- The piece joins a ring magnet to a motor shaft and closes the magnetic circuit inside it.
- Datum: front end of the magnet, distances rearward.
- Magnet: one ring with eight poles, bore 22.04, outside 25.66, from 0 to 42. It is slid on from the rear and bonded, and must stop at 0.
- Shaft: lands of 8.03 diameter from 0 to 5 and from 37 to 42, then a 9.5 collar at 42. This part goes on from the front.
- Turns at 5,000 rpm in a motor that starts and stops often. It passes 0.43 N m, and 0.63 N m in a jam.
- The magnet gets its poles after bonding, so the fixture must find the rotor's angle. The rotor is then balanced by adding mass near both ends.
- Room in front: 3 mm ahead of the magnet, inside 25.
- 600 are needed each year.

A magnet's return path has to be iron, so the core is free-cutting steel 11SMnPb30. It is turned, with the 22 mm outside and the reamed 8 mm bore in one chucking to keep the magnet concentric. The bore is 0.03 under the shaft's lands and holds by the press.

At the front a rim, 24 across and 1 long, stops the magnet. It stays inside the magnet's outside. Chamfers of 0.3 lead in shaft and magnet.

Frequent starts ask for low inertia. Eight holes of 4.2 on a 7.2 radius run right through and take out about 37 g. They lie under the poles, where the iron carries least flux, and leave 1.7 of steel below the magnet and 1.1 around the bore.

The same holes locate the rotor in the magnetising fixture. Their ends take balancing putty.

CAD program (FreeCAD, mm):

```python
"""Rotor core. The magnet ring stops on the rim at its front end. The holes also clock the rotor in the magnetiser, and take the balancing putty."""

import math
import FreeCAD as App
import Part
from FreeCAD import Vector

LEAD = 0.3                                      # lead-in chamfer
ROTOR_D = 26
ROTOR_L = 42
POLES = 8
MAGNET_T = 1.85
SLEEVE_T = 0.15
CORE_D = ROTOR_D - 2 * (MAGNET_T + SLEEVE_T)
CORE_BORE = 8
CORE_HOLE_D = 4.2
CORE_HOLE_R = 7.2
CORE_RIM_D, CORE_RIM_L = 24, 1


def polar(r, angle):
    return r * math.cos(math.radians(angle)), r * math.sin(math.radians(angle))


CORE_HOLES = [polar(CORE_HOLE_R, 360 / POLES * k) for k in range(POLES)]


def turned(points):
    """The half section of a round piece, from (diameter, z) corners."""
    corners = [Vector(d / 2, 0, z) for d, z in points]
    return Part.Face(Part.makePolygon(corners + corners[:1]))


core = turned([(CORE_BORE, LEAD - CORE_RIM_L), (CORE_BORE + 2 * LEAD, -CORE_RIM_L), (CORE_RIM_D - 2 * LEAD, -CORE_RIM_L), (CORE_RIM_D, LEAD - CORE_RIM_L), (CORE_RIM_D, 0), (CORE_D, 0),
               (CORE_D, ROTOR_L - LEAD), (CORE_D - 2 * LEAD, ROTOR_L), (CORE_BORE + 2 * LEAD, ROTOR_L), (CORE_BORE, ROTOR_L - LEAD)]).revolve(Vector(0, 0, 0), Vector(0, 0, 1), 360)
# under the poles, where the iron carries least flux
core = core.cut([Part.makeCylinder(CORE_HOLE_D / 2, 3 * ROTOR_L, Vector(x, y, -1.5 * ROTOR_L)) for x, y in CORE_HOLES])

result = core
Part.show(result)
```
